Needed: 400 a year of a fixed pointer that gives a robot's first axis its reference angle. A sprung feeler on the turning column comes down and finds the deepest point of a notch in it.

Radii are from the turning axis, heights from the top of the foot that carries the piece:
- The foot is mild steel, 342 to 382 mm out and 66 mm across. Its screw heads begin 14.5 mm to each side of the middle. The joint is permanent.
- The notch lies at radius 272 and height 134, facing up. The feeler's holder sweeps past at height 137, and the tip of the sprung-back feeler at 136.
- Stop plates fill the space up to height 80, inward of the foot.
- A turning ring of 245 mm radius passes inside.
- The feeler presses with about 20 N.

The notch hangs 70 mm inward of the foot and above the stop plates, so the piece is an upright with an arm at its top. Both lie in one plane, and a flat plate cut to that outline needs no bend that could spring. It is laser cut from 12 mm S235, which welds to the foot.

The upright is 36 mm wide. The arm tapers from 32 mm deep at the upright to 18 mm at its tip, and its underside stays at least 18 mm above the stop plates. The tip ends at radius 258, 13 mm outside the turning ring.

Even if the whole arm were only 18 mm deep, 20 N at its tip would bend it by less than 0.004 mm. The notch is drilled 5 mm wide into the top edge, in the middle of the thickness: 1 mm straight, then the cone of the drill's point, 2.5 mm deep in all.

CAD program (CadQuery, mm):

```python
"""Zero bracket, drawn lying flat: X is the radius from the turning axis, Y the height above the foot, Z the thickness."""

import math
import cadquery as cq

ZERO_X = 362
ZERO_FOOT_W = 40
BRACKET_T = 12
A1_ZERO_R, BRACKET_H, BRACKET_BACK, BRACKET_FRONT = 272, 134, ZERO_X + ZERO_FOOT_W / 2 - 2, ZERO_X - ZERO_FOOT_W / 2 + 2  # it reaches over the stop plates to the feeler
ZERO_BRACKET = [(BRACKET_FRONT, 0), (BRACKET_BACK, 0), (BRACKET_BACK, BRACKET_H, 25), (A1_ZERO_R - 14, BRACKET_H, 4), (A1_ZERO_R - 14, BRACKET_H - 18, 4), (BRACKET_FRONT, BRACKET_H - 32, 15)]


def outline(points, thickness):
    """A polygon; a third number rounds that corner."""
    plate = cq.Workplane("XY").polyline([p[:2] for p in points]).close().extrude(thickness)
    for p in points:
        if len(p) > 2:
            corner = cq.selectors.NearestToPointSelector((p[0], p[1], thickness / 2))
            plate = plate.edges("|Z").edges(corner).fillet(p[2])
    return plate


def reference_notch(origin, d=5, depth=1, above=2, point=118):
    """A drilled notch, sunk along -Y from its origin."""
    r = d / 2
    tip = depth + r / math.tan(math.radians(point / 2))
    return (
        cq.Workplane("XY", origin=origin)
        .polyline([(0, above), (r, above), (r, -depth), (0, -tip)])
        .close()
        .revolve(360, (0, 0), (0, 1))
    )


A1_NOTCH = reference_notch((A1_ZERO_R, BRACKET_H, BRACKET_T / 2))

bracket = outline(ZERO_BRACKET, BRACKET_T).cut(A1_NOTCH)

result = bracket
```
